Under the left drive of a gantry router a large belt pulley turns in the open. The moving end of the cable chain must be held just behind it. One part does both; 200 a year.

x runs outward from the upright's inner face, y rearward from the pulley's axis, z up from the foot's underside.
- Pulley axis: z = −85, adjustable by 3 mm up or down. With its belt it is 146 mm across, from x = 49 to 69.
- A bracket's foot has its underside at z = −161, with M5 threads at x = 32, y = ±55.
- A wall plate, 5 mm thick, will be welded in behind the pulley from y = 76.
- The chain's end link, 77 mm wide and 50 mm long, stands at z = −161, centred at x = 95, y = 165. It has two M5 threads 67 mm apart across the travel.
- Chain and cables: allow 100 N downward.
- The drive's cover ends at z = −81.5 and must come off without this part.

The bracket's foot and the chain need the same level, so one floor at z = −161 serves both. It runs from y = −78 to 190 mm. I bend up a front wall and an outer wall from the same 2 mm DC01 blank, with two bends and a small relief where they meet.

- **Room for the belt:** about 5 mm in front and 3 mm below, which the lowest setting almost uses up.
- **Outer wall at x = 153:** passes the chain's end with about 20 mm to spare. It continues to the rear, sloping down to 37 mm high beside the chain. As bare sheet the overhang would dip about 0.9 mm under 100 N, and this wall stiffens it.
- **Top edge at z = −82.5:** 1 mm below the cover, so the cover slides off alone.
- **Holes:** four of 5.5 mm, two for the bracket and two for the chain, all with screws from below.

The rear is left open for the wall plate.

The part in CadQuery (millimetres):

```python
"""Left pulley box: built as the right one, then mirrored, so that outward is -x in the finished part."""

import math
import cadquery as cq

CLEARANCE = {4: 4.5, 5: 5.5, 6: 6.6, 8: 9.0, 10: 11.0}
SHEET, TRAY_T, BEND_R = 1.5, 2, 2
COVER_REAR = 112
COVER_BOTTOM = -80
COVER_EDGE = 2
BOX_OUT, BOX_FRONT, BOX_FLOOR = 153, -78, -161
BOX_REAR = 190
BOX_GAP = 1
GUARD_FOOT_SCREW = (32, 55)
LOOM_X = 95
CHAIN_W = 77
CHAIN_H = 37
CHAIN_ROOM = (57, 26)
CHAIN_END_L = 50
BOTH = (-1, 1)


def bend(workplane, wall, out, length):
    """A quarter bend from the floor up to a wall, which faces out (1 or -1) along the workplane's x."""
    x, z = wall - out * BEND_R, BOX_FLOOR + BEND_R
    outer, diagonal = BEND_R + TRAY_T, math.sqrt(0.5)
    return (
        workplane.moveTo(x, z - BEND_R)
        .threePointArc((x + out * BEND_R * diagonal, z - BEND_R * diagonal), (x + out * BEND_R, z))
        .lineTo(x + out * outer, z)
        .threePointArc((x + out * outer * diagonal, z - outer * diagonal), (x, z - outer))
        .close()
        .extrude(length)
    )


BOX_TOP = COVER_BOTTOM - SHEET - BOX_GAP
# The two screws of a chain's end link, through the sheet under it.
BOX_SCREWS = [(LOOM_X + side * (CHAIN_W + CHAIN_ROOM[0]) / 4, BOX_REAR - CHAIN_END_L / 2) for side in BOTH]
BOX_FIXING_SCREWS = [(GUARD_FOOT_SCREW[0], side * GUARD_FOOT_SCREW[1]) for side in BOTH]


def make_right_pulley_box():
    """Guards the large pulley; on the left it also carries the Y chain's moving end. It stays on the upright when the cover comes off."""
    top, relief = BOX_TOP, BEND_R + 1
    relief_x, relief_y, relief_z = BOX_OUT - relief, BOX_FRONT + relief, BOX_FLOOR + relief
    bend_x, bend_y, bend_z = BOX_OUT - BEND_R, BOX_FRONT + BEND_R, BOX_FLOOR + BEND_R

    floor = (
        cq.Workplane("XY", origin=(0, 0, BOX_FLOOR))
        .polyline([(COVER_EDGE, bend_y), (relief_x, bend_y), (relief_x, relief_y),
                   (bend_x, relief_y), (bend_x, BOX_REAR), (COVER_EDGE, BOX_REAR)])
        .close()
        .extrude(-TRAY_T)
    )
    front = (
        cq.Workplane("XZ", origin=(0, BOX_FRONT, 0))
        .polyline([(COVER_EDGE, bend_z), (relief_x, bend_z), (relief_x, relief_z),
                   (BOX_OUT - 0.3, relief_z), (BOX_OUT - 0.3, top), (COVER_EDGE, top)])
        .close()
        .extrude(TRAY_T)
    )
    outside = (
        cq.Workplane("YZ", origin=(BOX_OUT, 0, 0))
        .polyline([(relief_y, bend_z), (BOX_REAR, bend_z), (BOX_REAR, BOX_FLOOR + CHAIN_H), (COVER_REAR, top),
                   (BOX_FRONT, top), (BOX_FRONT, relief_z), (relief_y, relief_z)])
        .close()
        .extrude(TRAY_T)
    )
    front_bend = bend(cq.Workplane("YZ", origin=(COVER_EDGE, 0, 0)), BOX_FRONT, -1, relief_x - COVER_EDGE)
    outside_bend = bend(cq.Workplane("XZ", origin=(0, BOX_REAR, 0)), BOX_OUT, 1, BOX_REAR - relief_y)

    holes = (
        cq.Workplane("XY", origin=(0, 0, BOX_FLOOR - TRAY_T))
        .pushPoints(BOX_SCREWS + BOX_FIXING_SCREWS)
        .circle(CLEARANCE[5] / 2)
        .extrude(TRAY_T)
    )
    return floor.union(front_bend).union(front).union(outside_bend).union(outside).cut(holes)


result = make_right_pulley_box().mirror("YZ")
```
